Four places in a mini servo's plastic case need a bearing for hardened steel of 1.2 mm: two hold a pin that hardly turns, with up to 42 N, and two hold gear journals with up to 20 N at 1,500 rpm. Each sits in a blind hole of 2.2 mm, 1.25 or 1.3 mm deep with a lead-in at its mouth, and the gear at its open end must rub on the bearing and never on the plastic. The holes face each other in pairs, and the gears between them leave 3 mm of the way from floor to floor, for two bearings and 0.2 mm of float. Grease goes in once, at assembly, and 120,000 pieces are needed a year.

Hard steel would wear straight into the plastic, so each place gets a small bush. Phosphor bronze runs well on hardened steel with little grease. On the turning journals 20 N spreads over about 1.2 x 1 mm, or 17 MPa. Under the pin it is about 35 MPa, but there it hardly moves.

One bush serves all four places. It is 1.4 mm long and is pressed to the floor of its hole, so it stands 0.1 or 0.15 mm proud. Two of them take 2.8 of the 3 mm, and leave the gears their 0.2 mm. That ring is the gear's thrust face, and the floor sets its height without any measuring.

The outside is 2.22 mm, 0.02 mm over the hole. The wall is 0.5 mm, thick enough to keep its shape when pressed into plastic. The bore is reamed to 1.2 mm, with a 0.1 mm countersink at the open end, so that pin and journals find their way in when the case is closed blind.

At 120,000 a year it is a plain part for an automatic lathe.

CAD program (build123d, mm):

```python
"""Pin bush. It stands on its buried end."""

from build123d import *

PIN_D = 1.2
LEAD_IN = 0.1
PRESS = 0.02  # the bush's oversize on its hole in the plastic
BUSH_SEAT_D, BUSH_L = 2.2, 1.4  # each bush is pressed to its seat's floor, and stands proud as a thrust face
ON_BASE = (Align.CENTER, Align.CENTER, Align.MIN)

with BuildPart() as bush:
    Cylinder((BUSH_SEAT_D + PRESS) / 2, BUSH_L, align=ON_BASE)
    with Locations((0, 0, BUSH_L)):
        CounterSinkHole(PIN_D / 2, PIN_D / 2 + LEAD_IN, counter_sink_angle=90)

result = bush.part
```
